A stabilised camera hangs from four rubber balls under an aircraft. This part links the balls to the top motor, which turns the camera about an upright axis.

Datum: that axis and the part's underside, where the motor seats.
- Rubber balls: 18 mm to each side and 18 mm fore and aft. Each snaps in with a 6.5 mm neck and a groove 2 mm wide.
- Motor: 25 mm across, with three M2 threads 4 mm deep on a 17 mm circle, one of them on the centreline. Screws come from above, through a 1 mm sensor board lying on the part.
- The motor's 9 mm ring magnet turns and stands 1.5 mm out of its seat. The sensor chip, 3 × 3 × 0.9 mm, hangs from the board 6.5 mm from the axis, opposite that screw.
- A 1.2 mm lead must pass down 13.2 mm from the axis, on the chip's side.
- A 39 mm cup turns 1 mm below and should be covered.
- Hanging mass: about 0.3 kg, at up to 3 g.
- 200 a year.

The balls' grooves ask for 2 mm, and 9 N of load asks for no more. The part is a flat plate of carbon-fibre phenolic laminate, routed in one go, with no bends or inserts.

A 39 mm disc covers the cup below. Two crossed bars, 13 mm wide, reach out to the balls and leave 3.25 mm of plate round each 6.5 mm hole. Fillets of 4 mm blend the bars into the disc.

The middle opening does two jobs. A 10 mm bore clears the turning magnet by 0.5 mm all round. A notch 6 mm wide runs out from it to make room for the chip, which then sits beside the magnet's upper end: it hangs down to 1.1 mm above the motor's seat, and so overlaps the magnet by 0.4 mm in height.

Three 2.3 mm holes take the motor's screws, which clamp board, plate and motor together. A fourth hole of the same size, 13.2 mm out, lets the lead through.

CAD program (CadQuery, mm):

```python
"""Gimbal cradle."""

import math
import cadquery as cq

ARM_ANGLES = (-45, 45, 135, 225)  # front left, rear left, rear right, front right; front is -y and left is +x
PLATE = 2
M2_CLEAR = 2.3
DAMPER_AT = 18
DAMPER_NECK = 6.5
GM_BOLTS = 8.5
GM_ANGLES = (-90, 30, 150)
ENCODER_CHIP_R = 6.5
ENCODER_BORE = 10
ENCODER_NOTCH = 6
YAW_CUP = 39
PHASE_HOLE_R = 13.2


def polar(radius, angle):
    return radius * math.cos(math.radians(angle)), radius * math.sin(math.radians(angle))


def four_ways(x, y):
    return [(x, y), (-x, y), (-x, -y), (x, -y)]


DAMPERS = four_ways(DAMPER_AT, DAMPER_AT)
GM_HOLES = [polar(GM_BOLTS, a) for a in GM_ANGLES]


def encoder_window(depth):
    """The opening in a stator's seat: a bore for the shaft's magnet, and a notch for the encoder's chip."""
    notch = (
        cq.Workplane("XY")
        .center(0, ENCODER_CHIP_R / 2)
        .slot2D(ENCODER_CHIP_R + ENCODER_NOTCH, ENCODER_NOTCH, 90)
        .extrude(depth)
    )
    return cq.Workplane("XY").circle(ENCODER_BORE / 2).extrude(depth).union(notch)


plate = cq.Workplane("XY").circle(YAW_CUP / 2).extrude(PLATE)
for angle in ARM_ANGLES[:2]:
    arm = cq.Workplane("XY").slot2D(2 * math.hypot(DAMPER_AT, DAMPER_AT) + 13, 13, angle).extrude(PLATE)
    plate = plate.union(arm)

plate = (
    plate.edges("|Z")
    .filter(lambda e: abs(math.hypot(e.Center().x, e.Center().y) - YAW_CUP / 2) < 0.1 and abs(e.Center().y) > 1)
    .fillet(4)
)

result = (
    plate.cut(encoder_window(PLATE))
    .pushPoints(DAMPERS)
    .circle(DAMPER_NECK / 2)
    .cutThruAll()
    .pushPoints(GM_HOLES + [(0, PHASE_HOLE_R)])
    .circle(M2_CLEAR / 2)
    .cutThruAll()
)
```
